- Carries two lift screws, the lift motor and two belt idlers in a machine's left tower.
- Datum: x outward from the inner wall, y rearward from the front post, z down from the top face.
- Supports: the wall along x = 0; posts at y = 0 and 1,015. The wall is slotted for the bed's arms at y = 106 to 174 and 766 to 834, from the belt's level up past the deck, and for the belt from y = 106 to 834 at z = 5 to 31. The frame's outer face is at x = 138.
- Screws at (49, 140) and (49, 800), in housings of 22 mm bore on top, held by M5 screws 23 mm before and behind. 155 N down on each.
- Idlers below, M6 bolts at (29, 428) and (29, 512).
- Motor on top, shaft down at (69, 470); its bracket has M5 screws at (79, 428) and (79, 512). The 31 mm pulley passes through and shifts 3 mm either way.
- Pulley flanges reach up to z = 8.5. The endless belt must come off downward.
- Cable bundle 17 x 150 mm at (88.5, 815), in 0.8 mm edge trim.
- 500 a year.

Everything that the belt touches hangs below, so the deck has to be one thin plate with nothing under the belt. I use 5 mm S235. That stays 3.5 mm clear of the pulley flanges and gives M5 six turns of thread, so the housings and the motor bracket need no nuts.

The inner edge is welded to the wall, over the belt's slot from above only, and the outer corners to the posts. At the arms' slots the inner edge is free for 68 mm beside each screw. Even if the 38 mm strip between edge and screw hole bore all 155 N across that gap, it would see only 155 x 68 / 4 / (38 x 5² / 6) = 17 N/mm². The outer edge is free over 1,015 mm, so it is bent down into a 28 mm rim. Bent upward, the rim would stand in the way of the cables and of hands reaching in from the side.

The screws pass through 22 mm holes, matching the housings' bore. A 62 x 56 mm opening lets the motor's pulley through with room for belt tensioning. The cable opening is 18.6 x 151.6 mm, the bundle plus its trim.

Laser cutting places all the holes in one setting. The threads are cut in a jig, and the deck is coated after welding.

CAD program (FreeCAD, mm):

```python
"""Left lift deck, drawn in the machine's axes: the inner wall is at x = -596 and outward is -x, the front post's face is at y = -490, and z points up from the top face."""

import math
import FreeCAD as App
import Part
from FreeCAD import Vector

DOWN = Vector(0, 0, -1)
SIDES = (-1, 1)
SHEET = 1.5
WALL = 2
SHELF = 5
CLEAR = {3: 3.4, 4: 4.5, 5: 5.5, 6: 6.6}  # ISO 273 clearance holes
RIVET_NUT = {4: (6, 6.9, 0.5, 8.7, 4.5), 5: (7, 7.9, 0.6, 9.8, 5.5)}  # blind rivet nuts: hole, head, its thickness, depth as set, thread
BAY, SIDE, FRONT, REAR = 594, 736, -533, 568  # inner and outer face of the side towers, and their ends
MID_Y = (FRONT + REAR) / 2
TUBE = 40
FRAME_X, FRAME_HALF = SIDE - SHEET - RIVET_NUT[5][2], (REAR - FRONT) / 2 - 3
POST_Y = [MID_Y + s * (FRAME_HALF - TUBE / 2) for s in SIDES]
LOOM_AT = (684.5, 325)
WAYS, TRIM = {"Loom": (17, 150, 5), "Cross": (48, 34, 6), "Service": (90, 130, 12)}, 0.8  # their clear sizes and corners, inside an edge trim of this wall
BEARING_LIP = 22
LIFT_X, LIFT_Y = 645, (-350, 310)
HOUSING_SCREW = 23
Z_MOTOR = (-665, -20)
Z_IDLERS = [(-625, -62), (-625, 22)]
Z_FOOT = (-10, 42)


def drill(d, points, depth):
    return [Part.makeCylinder(d / 2, depth, Vector(x, y, 0), DOWN) for x, y in points]


def pad(size, depth, radius, at):
    box = Part.makeBox(size[0], size[1], depth, Vector(at[0] - size[0] / 2, at[1] - size[1] / 2, -depth))
    return box.makeFillet(radius, [e for e in box.Edges if e.BoundBox.ZLength > depth / 2])


def pan(x, y, t, left):
    """A sheet with its outer face on z = 0 and a left rim of the given height, which hangs; x and y are outside sizes."""
    x0, x1 = x[0] + 2 * t, x[1]
    c = math.cos(math.radians(45))

    def at(px, pz):
        return Vector(px, y[0], pz)

    def bend(r):
        return Part.Arc(at(x0, r - 2 * t), at(x0 - r * c, r * c - 2 * t), at(x0 - r, -2 * t)).toShape()

    def line(a, b):
        return Part.LineSegment(a, b).toShape()

    outline = Part.Wire([
        bend(2 * t),
        line(at(x[0], -2 * t), at(x[0], -left)),
        line(at(x[0], -left), at(x[0] + t, -left)),
        line(at(x[0] + t, -left), at(x[0] + t, -2 * t)),
        bend(t),
        line(at(x0, -t), at(x1, -t)),
        line(at(x1, -t), at(x1, 0)),
        line(at(x1, 0), at(x0, 0)),
    ])
    return Part.Face(outline).extrude(Vector(0, y[1] - y[0], 0))


def cable_way(name, at, depth):
    wide, high, radius = WAYS[name]
    return pad((wide + 2 * TRIM, high + 2 * TRIM), depth, radius + TRIM, at)


side = -1

x = sorted((side * (BAY + WALL), side * FRAME_X))
deck = pan(x, (POST_Y[0] + TUBE / 2, POST_Y[1] - TUBE / 2), SHELF, left=28)

holes = drill(BEARING_LIP, [(side * LIFT_X, y) for y in LIFT_Y], SHELF)
holes += drill(5, [(side * LIFT_X, y + s * HOUSING_SCREW) for y in LIFT_Y for s in SIDES], SHELF)
holes.append(cable_way("Loom", (side * LOOM_AT[0], LOOM_AT[1]), SHELF))
holes += drill(CLEAR[6], Z_IDLERS, SHELF)
holes.append(pad((62, 56), SHELF, 3, Z_MOTOR))
holes += drill(5, [(Z_MOTOR[0] + Z_FOOT[0], Z_MOTOR[1] + s * Z_FOOT[1]) for s in SIDES], SHELF)

result = deck.cut(holes)
Part.show(result)
```
